This is the plain bearing between wheel and axle in a pool robot. It runs flooded, with fine sand about, at up to 40 rpm. It should fit into the wheel by hand, without glue or screws.

Datum is the inner face of the wheel's hub, which is 19 mm across. The hub's bore is 14.1 mm there and narrows to 13.7 mm at 18 mm deep. Then it steps out to 15.1 mm. The steel axle is 10.08 mm thick and ends 22 mm beyond the datum, where a cap stands on it. On the other side, the tub's boss ends 1.8 mm short of the datum. The wheel must not rub on that boss.

A wheel carries up to 150 N. Yearly need: 80,000, four to a robot.

Acetal runs on wet steel without grease and is springy enough to snap in, so one moulded piece is both bearing and fastener.

The bore is 10.4 mm at its narrowest, in the middle, where the two mould pins meet. That leaves 0.32 mm of play, which lets water and fine sand through. The bush is 22.5 mm long with its flange, so 150 N spread over it gives about 0.7 MPa. At first it is more, since the bore touches mainly in its middle.

The flange, 1.5 mm thick, takes the side rub and stays 0.3 mm clear of the tub's boss. The other end stops 1 mm before the axle's end, so the cap never clamps it.

Two crossing slots, 1.4 mm wide, split the outer half into four fingers. Their barbs stand 0.4 mm over the hub's narrowest bore and hook behind its step. With the axle in and centred, a finger can bend in by only 0.27 mm, so it stays hooked.

The model, in CadQuery:

```python
"""Wheel bush. Four barbed fingers snap over the step in the hub, and the axle keeps them spread."""

import math
import cadquery as cq

DRAFT = 1
HUB_D, BUSH_D, BUSH_BORE, BUSH_L, BUSH_FLANGE = 19, 14, 10.4, 21, 1.5
BUSH_STEP_Z, BUSH_BARB, BUSH_SLOT_Z = 18, 0.4, 10


def tan(angle):
    return math.tan(math.radians(angle))


BUSH_NECK = BUSH_D / 2 + 0.06 - BUSH_STEP_Z * tan(0.7)  # radius of the hub's bore at its step


def bush_blank():
    """The bore is narrowest in the middle."""
    bore, middle, shoulder = BUSH_BORE / 2, (BUSH_L - BUSH_FLANGE) / 2, BUSH_STEP_Z + 0.2
    return (
        cq.Workplane("XZ")
        .polyline([
            (bore + 0.5, -BUSH_FLANGE),
            (HUB_D / 2, -BUSH_FLANGE),
            (HUB_D / 2, 0),
            (BUSH_D / 2, 0),
            (BUSH_NECK - 0.07, shoulder),
            (BUSH_NECK + BUSH_BARB, shoulder),
            (BUSH_NECK + BUSH_BARB, shoulder + 0.5),
            (BUSH_NECK - 0.4, BUSH_L),
            (bore + 0.14, BUSH_L),
            (bore, middle),
            (bore + 0.14, 0.4 - BUSH_FLANGE),
        ])
        .close()
        .revolve(360, (0, 0, 0), (0, 1, 0))
    )


bush = bush_blank()
slot = cq.Workplane("XY").workplane(offset=BUSH_SLOT_Z).rect(HUB_D, 1.4).extrude(BUSH_L, taper=-DRAFT)
for turn in (45, 135):
    bush = bush.cut(slot.rotate((0, 0, 0), (0, 0, 1), turn))

result = bush
```
